A hydraulic cylinder bends the elbow of a powered exoskeleton. This part joins each of its ends to the arm.
- Two aluminium lugs, 34 mm over their outer faces and 20.4 mm apart, bored 10 mm.
- Between them, a spherical bearing with a 10 mm bore and an inner ring 20 mm wide.
- The cylinder pushes with up to 7.6 kN: 20 MPa on a 22 mm bore. It reverses with every movement.
- As the elbow bends, the cylinder turns by about 5° at one end and 110° at the other. Its own bearings take that.
- It must go in from one side, stay in by itself, and come out with hand tools when a cylinder is changed.
- Dry, dusty hall. Four in each suit, twenty a year.

Shear is mild: 7.6 kN over two sections of 9.96 mm is 49 MPa. Bending decides the material. With the push spread over the 20 mm ring and carried at the middles of the lugs, the pin sees about 33 N·m, or 340 MPa. Quenched and tempered 42CrMo4 takes that; mild steel would bend.

The pin is turned from bar, 0.04 mm under the bore so that it pushes in by hand. A 14 mm head, 2.5 mm high, stops it on one side. On the other, an E-clip sits in a groove of 8 mm diameter. The groove starts 0.2 mm outside the lug, so the weakened section carries none of the cylinder's load and the clip snaps in, with pliers, without jamming against the lug. A chamfer leads the end through the bearing. Over all, the pin is 40 mm long.

The model, in OpenSCAD:

```openscad
// Elbow clevis pin.

$fn = 96;

LEAD_IN = 0.5;
PIN_PLAY = 0.04;

size = 10;
half = 17;

// DIN 6799 clip: groove, thickness
root = 8;
clip = 1;

d = size - PIN_PLAY;
seat = -half - 0.2;
end = -half - 3.5;

// Revolves (diameter, z) corners about z.
module turned(profile) {
    rotate_extrude()
        polygon([for (c = profile) [c[0] / 2, c[1]]]);
}

turned([
    [0, end],
    [d - 1, end],
    [d, end + LEAD_IN],
    [d, seat - clip - 0.05],
    [root, seat - clip - 0.05],
    [root, seat],
    [d, seat],
    [d, half],
    [size + 4, half],
    [size + 4, half + 2],
    [size + 3, half + 2.5],
    [0, half + 2.5]
]);
```
